Four round ventilators stand along the crown of a model coach's roof, 20,000 a year in all. They are ornaments, with a flange round the body as on old coaches.

- The roof is ABS, 1.8 mm thick, with an outer radius of 120 mm.
- Each vent fits a plain 7.0 mm hole through the crown and must cover its edge.
- It goes in from outside, and nothing of its fixing should show.
- Hands brush against it when the coach is lifted, and it stays out in sun and rain.
- Black.

Black ABS needs no paint and bonds with solvent cement to the ABS inside the roof's hole, which must be kept free of paint. Ordinary ABS chalks and turns brittle in the sun, so the vents need a UV-stabilised grade coloured with carbon black. A small multi-cavity mould parts under the flange, and a core pin hollows the vent from below, leaving 2 mm at the top.

The spigot is 6.8 mm across, which leaves 0.2 for cement, and 2.5 long, so it passes right through the roof. Above it the body widens to 9.5 and covers the hole by 1.25 all round. The roof falls away by only 0.1 mm at that radius, so a flat seat is good enough.

The flange is 14.5 across and starts 1.2 above the crown. It overhangs the joint by 2.5 mm and shades any cement. The vent stands 9 mm high, tapers above the flange for draft, and has rounded upper edges.

The model, in FreeCAD:

```python
"""Vent."""

from math import radians, tan
import FreeCAD as App
import Part
from FreeCAD import Vector

WALL = 2
DRAFT = 1
SLOPE = tan(radians(DRAFT))
CEMENT = 0.2  # across a cemented seat
VENT_D, VENT_H, VENT_FLANGE_D, VENT_FLANGE_Z, VENT_FLANGE_T, VENT_HOLE = 9.5, 9, 14.5, 1.2, 1.6, 7

r, flange, spigot, below, above = VENT_D / 2, VENT_FLANGE_D / 2, (VENT_HOLE - CEMENT) / 2, VENT_FLANGE_Z, VENT_FLANGE_Z + VENT_FLANGE_T
profile = [(spigot, -2.5), (spigot, 0), (r, 0), (r, below), (flange, below), (flange, above), (r, above),
           (r - VENT_H * SLOPE, VENT_H), (0, VENT_H), (0, VENT_H - WALL), (spigot - 1.2, VENT_H - WALL), (spigot - 1, -2.5)]
points = [Vector(x, 0, z) for x, z in profile]
face = Part.Face(Part.makePolygon(points + points[:1]))
vent = face.revolve(Vector(0, 0, 0), Vector(0, 0, 1), 360)

# the rim of the top and the upper rim of the flange
circles = [e for e in vent.Edges if isinstance(e.Curve, Part.Circle)]
rims = [e for e in circles
        if e.Curve.Center.z > VENT_H - 0.01
        or (e.Curve.Radius > flange - 0.01 and e.Curve.Center.z > above - 0.01)]
vent = vent.makeFillet(0.6, rims)

result = vent
Part.show(result)
```
